A robot's wiring comes down through a conduit gland into the sheet deck of its arm. Under the deck we want one piece that secures the gland and also anchors the wiring, so that no plug feels pull or twist as the arm swings. The deck is 2 mm thick with a 32.4 mm hole. The gland's M32 × 1.5 thread is 10 mm long and starts at the deck's upper face. The bundle is 20.2 mm across and lies in a slit silicone sleeve, 13 mm long with a 4 mm wall. A worm-drive clip 9 mm wide, for 20 to 32 mm, is to draw it tight. Single leads with plugs up to 12 × 16 mm must pass. A motor's top lies 77 mm below the deck. We make 500 robots a year.

The deck leaves 8 mm of the gland's thread, so I cut 9.5 mm of thread into a nut 14 mm high. It is 44 mm in diameter with two flats 41 mm apart for a spanner. Below the thread the bore is 26 mm, which passes a 12 × 16 mm plug, 20 mm across its corners.

The anchor is a tail 14 mm long, 29.8 mm outside. I mill it away to 3 mm behind its axis, leaving less than half a tube. A full tube would take the clip's force itself; this open cradle lets the clip press the bundle into it. The sleeve's wall is squeezed from 4 to 2.9 mm, which grips the leads without crushing the air tubes. The tail ends 28 mm below the deck, well above the motor. Turned from 6061 tube, milled, tumbled and anodised.

The part in FreeCAD (millimetres):

```python
"""Gland nut. Holds the conduit's gland on the deck, and carries the harness clamp; z = 0 is the deck's underside"""

import FreeCAD as App
import Part
from FreeCAD import Vector

LEAD_IN = 0.5
POST_BORE = 26
GLAND_THREAD = 32
CRADLE_D, CRADLE_L, CRADLE_CUT = 29.8, 14, 3  # outside diameter and length; cut away to 3 behind its axis
GLAND_NUT_D, GLAND_NUT_FLATS, GLAND_NUT_H, GLAND_NUT_THREAD_L, GLAND_CORE, GLAND_CORE_L = 44, 41, 14, 9.5, 30.4, 12
GLAND_NUT_Z = -GLAND_NUT_H


def turned(profile):
    """Revolves a half section of (radius, z) about an upright axis."""
    points = [Vector(r, 0, z) for r, z in profile]
    half = Part.Face(Part.makePolygon(points + points[:1]))
    return half.revolve(Vector(0, 0, 0), Vector(0, 0, 1), 360)


def eased(profile, c=LEAD_IN):
    """A half section whose corners marked by a third number are chamfered."""
    out = []
    for before, corner, after in zip(profile[-1:] + profile, profile, profile[1:] + profile[:1]):
        if len(corner) == 2:
            out.append(corner)
            continue
        here = Vector(corner[0], corner[1], 0)
        for p in (before, after):
            point = here + (Vector(p[0], p[1], 0) - here).normalize() * (c * corner[2])
            out.append((point.x, point.y))
    return out


def block(xs, ys, zs):
    size = [abs(v[1] - v[0]) for v in (xs, ys, zs)]
    return Part.makeBox(*size, Vector(min(xs), min(ys), min(zs)))


def spanner_flats(across, zs):
    return [block((side * across / 2, side * across), (-across, across), zs) for side in (-1, 1)]


def cradle_window(root_z):
    return root_z - CRADLE_L, root_z - 1


def open_cradle(root_z):
    """Cuts the tube's end to less than a half, so that the clip bears on the harness"""
    return block((-CRADLE_CUT, CRADLE_D), (-CRADLE_D, CRADLE_D), cradle_window(root_z))


def gland_nut_section():
    bore, core, root, r, low = POST_BORE / 2, GLAND_CORE / 2, CRADLE_D / 2, GLAND_NUT_D / 2, GLAND_NUT_Z - CRADLE_L
    return eased([(bore, low, 1), (root, low, 1), (root, GLAND_NUT_Z), (r, GLAND_NUT_Z, 2), (r, 0, 1), (core, 0, 2), (core, -GLAND_CORE_L), (bore, -GLAND_CORE_L, 1)])


nut = turned(gland_nut_section())
nut = nut.cut(Part.makeCylinder(GLAND_THREAD / 2, GLAND_NUT_THREAD_L, Vector(0, 0, -GLAND_NUT_THREAD_L)))
for flat in spanner_flats(GLAND_NUT_FLATS, (GLAND_NUT_Z, 0)):
    nut = nut.cut(flat)
nut = nut.cut(open_cradle(GLAND_NUT_Z))

result = nut.removeSplitter()
Part.show(result)
```
